- Carries the eyepiece of a toy microscope, leaning 45° from the head.
- Datum: the point where its axis meets the head's turning axis; mm along the tube.
- Head: closes in two halves round the tube, which is glued to the left one. Its bulkhead, up to 1.9 thick with a Ø26.8 hole, sits between 9.4 and 11.4 and must hold the tube both ways.
- Eyepiece: a barrel of Ø22.9 that drops in from the top down to 35.9, and rests by its Ø28.4 flange at 55.
- A ring clamps that flange. It screws on from the top with a 2 mm lead and two turns; bore Ø30.1, thread inside Ø28.7, lower edge at 46.
- The light is about 10 wide where it enters; keep stray light out.
- 50 N straight down on the upper end.
- 100,000 a year.

Two flanges of Ø29.8, one each side of the bulkhead, hold the tube once the head closes, without a screw. They and the outside thread mean that the mould must part along the tube; slides form the bore. The material is black ABS.

The body is Ø26.6 and runs from 8 to 55 mm. The bore is Ø23.2 at the top, which gives the barrel 0.3 mm of play, and narrows downward for the slide's draft. The wall is thus about 2 mm. Across the tube the load is 35 N, 44 mm from the bulkhead: 1.5 N·m over a section modulus of about 900 mm³, or under 2 MPa.

Near the top the tube thickens to Ø28.4 and carries two turns of thread, Ø29.8, with 20° flanks. A child gets the ring off in two turns; the glue in the head keeps the tube from turning with it.

At the foot a wall 1.4 mm thick leaves a Ø12 opening. It clears the 10 mm beam and stops stray light.

The model, in CadQuery:

```python
"""Eye tube."""

from math import radians, tan
import cadquery as cq

WALL, THIN = 2, 1.4  # room for the bulkhead; flanges and foot wall
DRAFT = 0.6
TUBE_D = 26.6
TUBE_FOOT, TUBE_TOP, TUBE_BORE = 8, 55, 23.2
THREAD_D, THREAD_ROOT, LEAD, THREAD_Z, THREAD_TURNS = 29.8, 28.4, 2, 49.5, 2  # the ring screws on
THREAD_CREST, THREAD_FLANK = 0.65, 20
STOP_D = 12


def slope(length, angle=DRAFT):
    return abs(length) * tan(radians(angle))


def thread(root, crest, degrees):
    """An arc of right-hand thread between two radii; it starts on +X at z = 0."""
    half, sunk = THREAD_CREST / 2, root + (root - crest) / 2
    foot = half + slope(sunk - crest, THREAD_FLANK)
    helix = cq.Wire.makeHelix(LEAD, LEAD * degrees / 360, root)
    return (
        cq.Workplane("XZ")
        .polyline([(crest, -half), (crest, half), (sunk, foot), (sunk, -foot)])
        .close()
        .sweep(helix, isFrenet=True)
    )


r, root, crest, wall = TUBE_D / 2, THREAD_ROOT / 2, THREAD_D / 2, TUBE_FOOT + THIN
turn = thread(root, crest, 360).rotate((0, 0, 0), (0, 0, 1), 90).val()
turns = (
    cq.Workplane("XY")
    .pushPoints([(0, 0, THREAD_Z + k * LEAD) for k in range(THREAD_TURNS)])
    .eachpoint(lambda place: turn.moved(place))
)

profile = cq.Workplane("XZ").moveTo(STOP_D / 2, TUBE_FOOT)
for z in (TUBE_FOOT, wall + WALL):  # flanges each side of the head's bulkhead
    profile = (
        profile.lineTo(r, z)
        .lineTo(crest, z + 0.2)
        .lineTo(crest, z + THIN - 0.2)
        .lineTo(r, z + THIN)
    )

tube = (
    profile.lineTo(r, THREAD_Z - LEAD)
    .lineTo(root, THREAD_Z - LEAD / 2)
    .lineTo(root, TUBE_TOP - 0.3)
    .tangentArcPoint((root - 0.3, TUBE_TOP), relative=False)
    .lineTo(TUBE_BORE / 2, TUBE_TOP)
    .lineTo(TUBE_BORE / 2 - slope(TUBE_TOP - wall), wall)
    .lineTo(STOP_D / 2, wall)
    .close()
    .revolve(360, (0, 0, 0), (0, 1, 0))
    .union(turns)
)

result = tube
```
